Stones and stiff grass dent the foam leading edge of a model aircraft's right wing when it lands, and this piece shields it. The edge is straight and free to be covered from 100 to 480 mm from the aircraft's centre plane. At 150 mm out, the wing is about 23 mm thick 20 mm behind its edge and 27 mm thick 30 mm behind it. At 450 mm out, those figures are 18 and 20 mm. The guard must follow the nose closely, so as not to disturb the air at up to 110 km/h, and every gram counts on a 1.5 kg aircraft. Production is 5,000 a year.

The guard is a thin, tough skin that follows a tapering nose. Polycarbonate sheet takes stone hits without cracking, and vacuum forming gives it the exact curve from one cheap tool. An injection moulding would have to be thicker to fill over this length.

The wall is 0.35 mm. Over 302 mm of edge and about 55 mm of developed width that is some 7 g; twice the thickness would add another 7 g. The guard covers the edge from 150 to 450 mm out.

It reaches 23 mm back from the edge. The wing is still getting thicker there, so the formed shape opens all the way to its rim and lifts off the tool without an undercut. The inside stands 0.05 mm off the foam for the adhesive. The ends are trimmed square.

CAD program (CadQuery, mm):

```python
"""Right edge guard. Its origin lies 23 mm squarely behind the point of the wing's edge that is 150 mm from the aircraft's centre plane.
The guard runs outboard from there, along -x; y is up and z forward, square to the edge."""

import math
import cadquery as cq

GLUE = 0.1  # half of it is the gap between guard and foam
WING = [(72, 283.6, 61, 568, 51.5), (491, 237.5, 69.3, 397.5, 66.6)]
AIRFOIL = [(0, 0, 0), (0.5, 1.3, -1), (2, 2.8, -1.9), (5, 4.6, -2.7), (10, 6.3, -3.3), (20, 7.8, -3.9), (30, 7.7, -4.2), (40, 6.6, -4.2),
           (50, 5, -4.1), (62, 3.1, -3.8), (76, 1.2, -2.9), (88, 0.2, -1.5), (100, 0, 0)]  # per cent of chord: place, top, bottom
TRAILING_EDGE = 3.2
GUARD_X, GUARD_DEPTH, GUARD_T = (150, 450), 23, 0.35  # its corners are trimmed square


def along(start, end, up, offset=0):
    """A frame at start, with x toward end and z as near to up as can be, moved by the offset along z."""
    way = (end - start).normalized()
    normal = (up - way * way.dot(up)).normalized()
    return cq.Plane(start + normal * offset, way, normal)


def wing_row(x):
    return [a + (b - a) * (x - WING[0][0]) / (WING[1][0] - WING[0][0]) for a, b in zip(*WING)]


def nose_point(x):
    return cq.Vector(*wing_row(x)[:3])


def foil(row):
    """The section in that row, from the trailing edge over the top to the nose and back below."""
    x, y0, z0, y1, z1 = row
    places = [(s, 1, top) for s, top, _ in AIRFOIL[::-1]] + [(s, -1, bottom) for s, _, bottom in AIRFOIL[1:]]
    points = [
        cq.Vector(
            x,
            y0 + s / 100 * (y1 - y0),
            z0 + s / 100 * (z1 - z0) + height * (y1 - y0) / 100 + side * s / 100 * TRAILING_EDGE / 2,
        )
        for s, side, height in places
    ]
    return cq.Edge.makeSpline(points, parameters=[10 - side * math.sqrt(s) for s, side, _ in places])


GUARD = along(*(nose_point(x) for x in GUARD_X), up=cq.Vector(0, -1, 0), offset=-GUARD_DEPTH)
GUARD_L = (nose_point(GUARD_X[1]) - nose_point(GUARD_X[0])).Length


def guard_skin(out):
    """The wing's nose, grown by out, in the guard's frame."""
    steps = [math.copysign(abs(k / 10) ** 1.5, k) for k in range(-10, 11)]
    wires = []
    for x in (GUARD_X[0] - 30, GUARD_X[1] + 30):
        curve = foil(wing_row(x))
        length = curve.Length()
        nose = curve.trim(0, 10).Length() / length  # the spline's parameter is 10 at the nose
        places = [nose + step * 1.7 * GUARD_DEPTH / length for step in steps]
        points = [
            GUARD.toLocalCoords(curve.positionAt(u) + curve.tangentAt(u).cross(cq.Vector(1, 0, 0)) * out)
            for u in places
        ]
        edge = cq.Edge.makeSpline(points, parameters=steps)
        wires.append(cq.Wire.assembleEdges([edge, cq.Edge.makeLine(points[-1], points[0])]))
    return cq.Workplane(obj=cq.Solid.makeLoft(wires, True))


def make_left_edge_guard():
    return (
        guard_skin(GUARD_T + GLUE / 2)
        .intersect(cq.Workplane("XY").box(GUARD_L, 80, 40, centered=(False, True, False)))
        .cut(guard_skin(GLUE / 2))
    )


result = make_left_edge_guard().mirror("YZ")
```
